- Carries two belt idlers, one above the other, outside a robot's forearm plate, and tensions their belt.
- Datum: middle of the idlers' common axle; x toward the wrist, y outward, z along the axle.
- Forearm plate: 6 thick, outer face at y 0.2. Its window spans x −15.8 to 11.2 and is 34 high. M3 threads at x 15.2 and 25.7, z 0.
- Axle: Ø3.98.
- Idlers: flanges Ø18, sleeves 11.2 long that start at z ±3.
- Belt strands: 6 wide, centred at z ±8.6, running toward the wrist at about y 8.3. From x 6 on they twist a quarter turn in 89 mm; their teeth, which reach 1.5 from the strand's centre line, turn toward z 0.
- Tension adjustment: 2.5 mm along x.
- Load: the two strands together pull up to 225 N toward the wrist and 225 N inward.
- Dry, indoors; 200 a year.

The two sleeves leave a 6 mm gap, so the axle sits in a tongue 6 mm thick. Behind the idlers the part widens into a body that lies on the plate, between the belt's strands. They leave 11.2 mm where they lie flat; a body 9.4 mm high keeps 0.9 mm to each there. At its far end, x 31.2, they have twisted by 26°, and 8.6 − 3 cos 26° − 1.5 sin 26° − 4.7 leaves 0.5 mm.

The body starts at x 9.2, 0.2 mm behind the idlers' flanges, which keeps the tongue short. The tongue is 9 mm deep, but it meets the body over only 4.3 mm of that, from y 0.2 to 4.5. Both inner corners there are rounded to 1.6 mm, which makes a neck 4.6 mm deep and 6 mm high, with its middle at x 8.7, y 2.35. The two pulls together give 225 × (8.7 + 2.35) / 21.3 = 117 MPa in it. That is under half of the 276 MPa at which 6061-T6 aluminium yields, which leaves room for the strands' uneven pull, so I mill it from that in one piece.

Two sunk slots give the 2.5 mm of travel. The tongue ends at x 8.2, so that the rounded corner behind it stays inside the plate's window even at the end of the travel, where it runs out at x 11.05. A tongue that ends at x 9.8 has a neck 5.2 mm deep, with only 99 MPa in it, but its corner then runs out at x 12.65, 1.45 mm past the window's edge, and the block rides up on the plate when it slides toward the wrist. M3 × 10 screws reach 4.3 mm into the plate. At 2.5 kN each and 0.15 friction they resist 750 N of sliding, against a pull of 225 N.

The model, in build123d:

```python
"""Idler block, drawn in the forearm's frame: the middle of the axle is at x 143.8, y -31.8, z 0, and outward is -y."""

from build123d import *

CLEARANCE = {2: 2.4, 2.5: 2.9, 3: 3.4, 4: 4.5, 6: 6.6}
SINK = {2.5: 2.7, 3: 3.3, 4: 4.3}
SLOT_W = 6.2
IDLER_BORE = 4
FORE_Y = 32
IDLER_X, IDLER_Y = 143.8, -31.8
IDLER_BLOCK, IDLER_BLOCK_H, IDLER_BLOCK_T, IDLER_SCREWS = (153, 175), 9.4, 9, (159, 169.5)
IDLER_TRAVEL = 2.5  # the block slides under its screws to tension the belt
TONGUE = (139.5, 152)  # the rounding behind its end stays inside the plate's window over the whole travel
TONGUE_H = 6
TONGUE_W = 9
TONGUE_R = 1.6
UP = (0, 0, 1)
FAR = (0, 1, 0)
FRONT = (1, 0, 0)
SIDES = (-1, 1)
HANG = (Align.CENTER, Align.CENTER, Align.MAX)


def at(x, y, z, way=UP):
    """A place whose own z points the given way."""
    return Location(Plane((x, y, z), x_dir=FAR if way[0] else FRONT, z_dir=way))


def outside(x, y, z, side):
    """A place on the near (-1) or far (1) side of a link, facing outward."""
    return at(x, side * y, z, (0, side, 0))


def drill(places, d, depth):
    with Locations(*places):
        Cylinder(d / 2, depth, align=HANG, mode=Mode.SUBTRACT)


def sunk_slot(place, length, width, thick):
    """A slot for a screw that slides, with room for its head."""
    for across, depth in ((SLOT_W, SINK[3]), (width, thick)):
        with BuildSketch(Plane(place)) as slot:
            SlotCenterToCenter(length, across)
        extrude(slot.sketch, -depth, mode=Mode.SUBTRACT)


def box(x, y, z, mode=Mode.ADD):
    """A box between two values on each axis."""
    with Locations((sum(x) / 2, sum(y) / 2, sum(z) / 2)):
        Box(*(abs(b - a) for a, b in (x, y, z)), mode=mode)


(start, end), face, low, high = IDLER_BLOCK, -FORE_Y - IDLER_BLOCK_T, IDLER_Y - TONGUE_W / 2, IDLER_Y + TONGUE_W / 2
with BuildPart() as block:
    with BuildSketch() as outline:
        Polygon((TONGUE[0], low), (start, low), (start, face), (end, face), (end, -FORE_Y), (TONGUE[1], -FORE_Y), (TONGUE[1], high), (TONGUE[0], high), align=None)
        fillet([v for v in outline.vertices() if v.X in (start, TONGUE[1]) and face < v.Y < high], TONGUE_R)
    extrude(amount=IDLER_BLOCK_H / 2, both=True)
    for side in SIDES:  # room for the idlers
        box((TONGUE[0], start), (face, 0), (side * TONGUE_H / 2, side * IDLER_BLOCK_H), Mode.SUBTRACT)
    drill([at(IDLER_X, IDLER_Y, TONGUE_H / 2)], IDLER_BORE, TONGUE_H)
    for x in IDLER_SCREWS:
        sunk_slot(outside(x, FORE_Y + IDLER_BLOCK_T, 0, -1), IDLER_TRAVEL, CLEARANCE[3], IDLER_BLOCK_T)

result = block.part
```
